- Anchors the toggle link of crimping pliers to the frame, and lets a fitter shift the link's centre by up to 0.25 mm either way to reset the pressure.
- Datum: the shaft's axis, and the middle of the 5.2 mm gap between two 2.5 mm frame plates.
- Bores: back plate 9 mm, front plate 6 mm.
- The link, 5 mm thick with a 7.5 mm bore, turns in the gap.
- Against the back plate's outer face lies a 1.5 mm setting wheel. Its bore is 6 mm with a flat 2.2 mm from the axis, facing the direction of the shift.
- A DIN 6799 ring for a 4 mm groove, 0.7 mm thick, keeps each end, with 0.25 mm play.
- It goes in from the back, and the link is then lowered onto it.
- Link load up to 9 kN. 50,000 a year.

Entry from the back decides the order of diameters. The back journal is 8.88 mm, the cam 7.38 mm and the front journal 5.88 mm, so each passes through the hole before it. A cone at the cam's front end leads the link on.

The cam stands 0.25 mm off the axis, and a half turn covers the whole adjustment. Its furthest point is 3.94 mm from the axis, inside the 4.44 mm back journal.

I turn the shaft from 42CrMo4 bar. Cam and wheel flat are milled in one holding, so their directions agree, and the shaft is hardened to 46 HRC. The front journal is the smaller of the two: half of 9 kN over 27 mm² is about 165 MPa in shear.

Each end has a 4 mm groove, 0.75 mm wide.

The part in CadQuery (millimetres):

```python
"""Eccentric shaft. The cam lies toward +x, and so does the flat for the wheel."""

import cadquery as cq

PLATE, GAP = 2.5, 5.2
FACE = GAP / 2 + PLATE
FIT, PLAY, END_PLAY = 0.12, 0.1, 0.25  # in pivot holes, which are shaved and then hardened; elsewhere; under the rings
FRONT_JOURNAL_D = 6
CAM_D = 7.5
BACK_JOURNAL_D = 9
THROW = 0.25
WHEEL_T = 1.5
STUB_D = 6
STUB_FLAT = 2.2
SMALL_RING = (4, 9, 0.7)
GROOVE_W = 0.75
PIN_PROUD, SHAFT_PROUD, PIN_CHAMFER = 2.4, 3, 0.4
CAM_LEAD = 0.6
RING_Z, WHEEL_Z = FACE + END_PLAY, -FACE - WHEEL_T
BACK_RING_Z = WHEEL_Z - END_PLAY - GROOVE_W


def turned(profile, grooves):
    part = cq.Workplane("XZ").polyline(profile).close().revolve(360, (0, 0, 0), (0, 1, 0))
    for d, z in grooves:
        part = part.cut(cq.Workplane("XY", origin=(0, 0, z)).circle(d).circle(d / 2).extrude(GROOVE_W))
    return part


def shaft_profile():
    """The stub for the wheel, the back journal, the round that the cam is cut from, with a cone to lead the link on, and the front journal."""
    stub, back, cam, front = ((d - FIT) / 2 for d in (STUB_D, BACK_JOURNAL_D, CAM_D + 2 * (THROW + PLAY), FRONT_JOURNAL_D))
    foot, seat, step, top, c = WHEEL_Z - PIN_PROUD, PLAY - FACE, GAP / 2 - PLAY, FACE + SHAFT_PROUD, PIN_CHAMFER
    return [(0, foot), (stub - c, foot), (stub, foot + c), (stub, seat), (back, seat), (back, -GAP / 2 - c), (cam, -GAP / 2),
            (cam, step - CAM_LEAD), (front, step), (front, top - c), (front - c, top), (0, top)]


part = turned(shaft_profile(), [(SMALL_RING[0], RING_Z), (SMALL_RING[0], BACK_RING_Z)])
around_cam = (
    cq.Workplane("XY", origin=(0, 0, -GAP / 2))
    .circle(BACK_JOURNAL_D)
    .moveTo(THROW, 0)
    .circle((CAM_D - FIT) / 2)
    .extrude(GAP)
)
flat = (
    cq.Workplane("XY", origin=(STUB_FLAT - FIT / 2, 0, PLAY - FACE - FACE))
    .box(STUB_D, STUB_D, FACE, centered=(False, True, False))
)

result = part.cut(around_cam).cut(flat)
```
